- Carries the two shock absorbers that end a rotary table's swing. Origin: table axis at the unit's base; z up.
- Absorbers: M10 × 1, along y at x = ±55, z = 48. Noses at y = 13.5, thread from y = 16 to 55, set 2.9 mm either way and locked from outside by nuts 4 thick, 14 across flats.
- One absorber at a time pushes outward with up to 420 N.
- Body: top face at z = 40, M6 threads at x = ±42, y = 18.5, 8 deep.
- Fixed ring on the body: 67 across, top at z = 46.5. Above it a table 65 across turns, its load face at z = 57; overhanging fixtures sweep at that height.
- Stop arm at rest: along x, half-width 10.6, with a head of 13.5 radius at x = ±55; it may turn 3 degrees further.
- Keep within 70 mm of the axis in x and y.
- Annual quantity 5,000.

Both end positions depend on two parallel threads, so I mill the holder from 6061-T6 flat bar and tap both in one set-up. Each thread runs through 19.5 mm of bar, with at least 3 mm of metal round it.

The bar is 127 mm long and 16.5 high. Its top is 0.5 mm below the load face, so fixtures pass over.

The body's threads lie nearer the axis than the bar, so two lugs reach in to them. They are only 10 mm high, which puts the M6 heads at z = 56, also under the fixtures. Their 5 mm rounded ends keep clear of the arm's neck. An arc of 67.5 mm diameter clears the fixed ring.

A blow comes 55 mm off centre, outside the screws, so the nearer one must resist 420 × 97 / 84 = 485 N. At a friction of 0.1 that takes 4.9 kN of clamping, which an M6 can give.

CAD program (CadQuery, mm):

```python
"""Holder."""

import math
import cadquery as cq

M10_FINE = 10
LEAD = 0.3  # lead-in chamfer at threads
BODY_H = 40
MOUNT_X = 42
TOP_HOLE_Y = 18.5
CLEAR_M6 = 6.4
RETAINER_D = 67
STRIKE_R = 55
HOLDER_L, HOLDER_H, HOLDER_OUT, HOLDER_T = 127, 16.5, 46, 19.5
HOLDER_CORNER, HOLDER_OUTER_CORNER, HOLDER_EDGE = 0.8, 0.5, 0.2
RELIEF_D = RETAINER_D + 0.5
LUG_R, LUG_H, LUG_FLANK, LUG_STEP_Y = 5, 10, 30, 24
LUG_ROOT = 2.5  # the cutter's radius at the lugs
ABSORBER_Z = 48
SIDES = (-1, 1)


def pair(x, y):
    return [(side * x, y) for side in SIDES]


def polar(r, angle):
    return r * math.cos(math.radians(angle)), r * math.sin(math.radians(angle))


def tan(angle):
    return math.tan(math.radians(angle))


LUGS = pair(MOUNT_X, TOP_HOLE_Y)
LUG_TANGENT = cq.Vector(*LUGS[1]) + cq.Vector(*polar(LUG_R, 180 + LUG_FLANK))
LUG_FOOT_X = LUG_TANGENT.x - (HOLDER_OUT - HOLDER_T - LUG_TANGENT.y) * tan(LUG_FLANK)

inner = HOLDER_OUT - HOLDER_T
base = cq.Workplane("XY", origin=(0, 0, BODY_H))

bar = (
    base.center(0, inner + HOLDER_T / 2)
    .rect(HOLDER_L, HOLDER_T)
    .extrude(HOLDER_H)
    .edges("|Z").edges("<Y").fillet(HOLDER_CORNER)
    .edges("|Z").edges(">Y").fillet(HOLDER_OUTER_CORNER)
)

lug = (
    base.moveTo(LUG_FOOT_X, inner)
    .lineTo(LUG_TANGENT.x, LUG_TANGENT.y)
    .threePointArc((MOUNT_X, TOP_HOLE_Y - LUG_R), (MOUNT_X + LUG_R, TOP_HOLE_Y))
    .lineTo(MOUNT_X + LUG_R, inner)
    .close()
    .extrude(HOLDER_H)
)

# lug roots, then the relief around the retainer
holder = (
    bar.union(lug)
    .union(lug.mirror("YZ"))
    .edges("|Z")
    .edges(cq.selectors.BoxSelector(
        (-STRIKE_R, inner - 0.1, BODY_H), (STRIKE_R, inner + 0.1, BODY_H + HOLDER_H)))
    .fillet(LUG_ROOT)
    .cut(base.circle(RELIEF_D / 2).extrude(HOLDER_H))
)
holder = holder.faces(">Z").edges().chamfer(HOLDER_EDGE)

# stepped lugs with clearance holes
lug_top = cq.Workplane("XY", origin=(0, 0, BODY_H + LUG_H))
holder = (
    holder.cut(lug_top.rect(HOLDER_L, 2 * LUG_STEP_Y).extrude(HOLDER_H))
    .copyWorkplane(lug_top)
    .pushPoints(LUGS)
    .hole(CLEAR_M6)
)

# chamfered threads for the absorbers
holder = (
    holder.copyWorkplane(cq.Workplane("ZX", origin=(0, HOLDER_OUT, 0)))
    .pushPoints([(ABSORBER_Z, side * STRIKE_R) for side in SIDES])
    .cskHole(M10_FINE, M10_FINE + 2 * LEAD, 90)
)

result = holder
```
